At each end of a linear track, four buffers catch the slide if it overruns, and this part carries one buffer at the right distance from the end plate. At the end of its normal travel the slide's face is 120 mm from the plate, and it should meet the buffer 15 mm later. The buffer is 20 in diameter and 44 long, with an M6 stud 6 long. The plate has an M6 thread 9 deep on the post's axis. A neighbouring post stands 25 mm away, and a wall runs 11 mm from the axis. The four together take 100 J in 13 mm, so one sees up to 4 kN along its axis. It must be possible to tighten it by hand inside the track. We need 192 a year, for use in a dry hall.

Length comes first: 120 - 15 - 44 = 61 mm. The diameter follows the buffer at 20, which supports its whole face and stays 1 mm off the wall.

Aluminium 6061 bar already has this diameter, so the post is a sawn length, faced to size and chamfered 0.5 at both ends. Each end has an M6 thread 11 deep. One takes a 16 mm set screw that joins it to the plate, the other the buffer's stud.

There is no room for a spanner, so a 5.5 mm cross hole at mid-length takes a tommy bar. That is also the weakest section: about 205 mm² remain, and 4,000/205 = 20 MPa is far below the alloy's yield.

The part in FreeCAD (millimetres):

```python
"""Stop post."""

import math
import FreeCAD as App
import Part
from FreeCAD import Vector

LEFT = Vector(-1, 0, 0)
UP = Vector(0, 0, 1)
DOWN = Vector(0, 0, -1)
PITCH = {3: 0.5, 4: 0.7, 5: 0.8, 6: 1, 8: 1.25, 10: 1.5}
TAP_DRILL = {3: 2.5, 4: 3.3, 5: 4.2, 6: 5, 8: 6.8, 10: 8.5}
CLEAR = {3: 3.4, 4: 4.5, 5: 5.5, 6: 6.6, 8: 9}
LEAD_IN = 0.5
POST_L = 61
POST_THREAD = 11
BUFFER_D = 20


def drilled(shape, point, way, d, depth, blind=False):
    shape = shape.cut(Part.makeCylinder(d / 2, depth, point, way))
    if blind:
        tip = d / 2 / math.tan(math.radians(118 / 2))
        shape = shape.cut(Part.makeCone(d / 2, 0, tip, point + way * depth, way))
    return shape


def tapped(shape, point, way, m, depth):
    """Threads at the major diameter; a blind one has its tap drill three pitches deeper."""
    shape = drilled(shape, point, way, m, depth)
    return drilled(shape, point, way, TAP_DRILL[m], depth + 3 * PITCH[m], blind=True)


post = Part.makeCylinder(BUFFER_D / 2, POST_L)
post = post.makeChamfer(LEAD_IN, [e for e in post.Edges if isinstance(e.Curve, Part.Circle)])
post = tapped(post, Vector(0, 0, 0), UP, 6, POST_THREAD)
post = tapped(post, Vector(0, 0, POST_L), DOWN, 6, POST_THREAD)
post = drilled(post, Vector(BUFFER_D, 0, POST_L / 2), LEFT, CLEAR[5], 2 * BUFFER_D)  # for a tommy bar

result = post
Part.show(result)
```
